A user's finger bolts to this sliding jaw, one of four at 90 degrees in a round air gripper; that makes 4,000 a year. It moves 3 mm inward from open in a greased T-slot. Measured from the slot's floor, the undercut is 12.6 mm wide and 4.5 mm high, and the neck above it is 7 mm wide up to the head's face at 8.5 mm; coating takes 0.025 mm from each fit. The four slots cross at the centre, where a cover lies on the face inside radius 8.3 mm.

Radii are from the gripper's axis. Open, the jaw must not pass radius 25 mm, and its finger face is 2 mm above the head. The finger needs two M3 threads at radii 15 and 22 mm and a 2 mm cross key midway. A lever tip, 3.4 mm round and 3.04 mm thick, drives the jaw from below at radius 15.5 mm, its top at most 2.7 mm above the floor. The worst load is 251 N along the travel, 20 mm above the finger face.

The finger's load tips the jaw, so guided length counts. The finger face is 13 mm long, but the foot and neck run on 4 mm further inward, low enough to pass under the cover, for 17 mm in the slot. The foot's inner corners are mitred 2.3 mm; square ones would hit the next jaw when closed.

The lever tip presses on a line at over 1,300 MPa, which calls for a hard surface. The jaw is milled and tapped in 16MnCr5, case-hardened all over except the threads, then ground on its sliding faces. Undercuts 0.2 mm deep beside the neck let the wheel run out.

The drive slot is 3.43 mm wide, so the tip has 0.03 mm of play, and its flared mouth draws the tip in at assembly. It is 3.1 mm deep. The inner M3 hole, right above it, stops with about 1.4 mm of steel left, which is why the threads are only 4.5 mm deep.

CAD program (build123d, mm):

```python
"""Jaw. The origin is on the sole, under the keyway, 18.5 mm from the gripper's axis when open; +X points outward."""

import math
from build123d import *

UPWARD = (Align.CENTER, Align.CENTER, Align.MIN)
DOWNWARD = (Align.CENTER, Align.CENTER, Align.MAX)
LEAD_IN, LONG_LEAD_IN = 0.3, 0.5  # chamfers on edges and on the mouths of holes; the long one where pieces meet under the head
PLAY = 0.05  # running and pilot fits
COAT = 0.025  # what hard anodising takes from a fit
PITCH = {2: 0.4, 3: 0.5, 4: 0.7, 5: 0.8}  # ISO metric coarse
DRILL_ANGLE = 140
HEAD_D = 50
SLOT_W = 7
LIP_H = 4
TEE_H = 4.5
JAW_OPEN, JAW_L, JAW_PROUD, FOOT_W = 18.5, 13, 2, 12
KEYWAY_W, KEYWAY_DEPTH = 2, 1  # finger face: takes a DIN 6885 key 2 x 2
FINGER_M, FINGER_PITCH = 3, 7  # finger face: two M3 threads
FINGER_THREAD, FINGER_DRILLED = 4.5, 5.5
TAIL_L, TAIL_GAP, TAIL_MITRE = 4, 0.3, 2.3  # the tail runs on under the cover; its mitres clear the next jaw
NECK_LEAD, FOOT_LEAD = 1, 0.4  # chamfers that lead the neck between the lips and the foot under them
DRIVE_SLOT_DEPTH, DRIVE_SLOT_R = 3.1, 0.76
UNDERCUT_H, UNDERCUT_DEPTH = 0.8, 0.2  # run-out for the grinding wheel
JAW_STROKE = 3  # before backlash
PIVOT_RADIUS = 14
NOSE_D = 3.4
FORK_PLAY = 0.03  # of the lever's tip, NOSE_D round, in the drive slot
COATED_PLAY = PLAY + COAT
JAW_W, FOOT_H, JAW_H = SLOT_W - COATED_PLAY, TEE_H - COATED_PLAY, TEE_H + LIP_H + JAW_PROUD
TAIL_H = TEE_H + LIP_H - TAIL_GAP
FORK_W = NOSE_D + FORK_PLAY  # the drive slot's width
DRIVE_SLOT_X = PIVOT_RADIUS + JAW_STROKE / 2 - JAW_OPEN
FINGER_HOLES = [(-FINGER_PITCH / 2, 0), (FINGER_PITCH / 2, 0)]


def from_above(points, z):
    return [Location((x, y, z)) for x, y in points]


def point_of(d, angle=DRILL_ANGLE):
    """The height of a drill's point."""
    return d / 2 / math.tan(math.radians(angle / 2))


def bored(d, depth, mouth=None):
    """A hole with a chamfered mouth, down from each current location."""
    Cylinder(d / 2, depth, align=DOWNWARD, mode=Mode.SUBTRACT)
    mouth = mouth or d + 2 * LEAD_IN
    Cone(d / 2, mouth / 2, (mouth - d) / 2, align=DOWNWARD, mode=Mode.SUBTRACT)


def drilled(d, depth):
    """A blind hole that ends in the drill's point."""
    Cylinder(d / 2, depth, align=DOWNWARD, mode=Mode.SUBTRACT)
    with Locations((0, 0, -depth)):
        Cone(0, d / 2, point_of(d), align=DOWNWARD, mode=Mode.SUBTRACT)


def tapped(m, thread, depth, mouth=None):
    """A blind coarse thread over its tapping drill."""
    drilled(m - PITCH[m], depth)
    bored(m, thread, mouth)


with BuildPart() as jaw:
    with Locations((-TAIL_L / 2, 0)):
        Box(JAW_L + TAIL_L, FOOT_W, FOOT_H, align=UPWARD)
    chamfer(jaw.edges().filter_by(Axis.Z).group_by(Axis.X)[0], TAIL_MITRE)
    chamfer(jaw.faces().sort_by(Axis.Z)[-1].edges().group_by(Axis.X)[1], FOOT_LEAD)  # along both mitres
    chamfer(jaw.faces().sort_by(Axis.Z)[0].edges().sort_by(Axis.X)[0], LEAD_IN)  # leads the sole onto the floor
    with BuildSketch(Plane.XY.offset(FOOT_H)) as neck:
        with Locations((-TAIL_L / 2, 0)):
            Rectangle(JAW_L + TAIL_L, JAW_W)
        chamfer(neck.vertices().group_by(Axis.X)[0], NECK_LEAD)
    extrude(amount=TAIL_H - FOOT_H)
    Box(JAW_L, JAW_W, JAW_H, align=UPWARD)
    with Locations((-JAW_OPEN, 0)):  # the outer end follows the head's rim
        Cylinder(HEAD_D / 2, JAW_H, rotation=(0, 0, 180), align=UPWARD, mode=Mode.INTERSECT)
    chamfer(jaw.edges().group_by(Axis.Z)[-1], LEAD_IN)
    with Locations(*[(0, side * JAW_W / 2, FOOT_H) for side in (1, -1)]):
        Box(2 * JAW_L, 2 * UNDERCUT_DEPTH, UNDERCUT_H, align=UPWARD, mode=Mode.SUBTRACT)
    with Locations((0, 0, JAW_H)):
        Box(KEYWAY_W, FOOT_W, KEYWAY_DEPTH, align=DOWNWARD, mode=Mode.SUBTRACT)
    with BuildSketch(Plane.XZ):  # the slot for the lever's tip
        with Locations((DRIVE_SLOT_X, 0)):
            RectangleRounded(FORK_W, 2 * DRIVE_SLOT_DEPTH, DRIVE_SLOT_R)
            RegularPolygon(FORK_W / 2 + LONG_LEAD_IN, 4)
    extrude(amount=FOOT_W / 2, both=True, mode=Mode.SUBTRACT)
    with Locations(*from_above(FINGER_HOLES, JAW_H)):
        tapped(FINGER_M, FINGER_THREAD, FINGER_DRILLED)

result = jaw.part
```
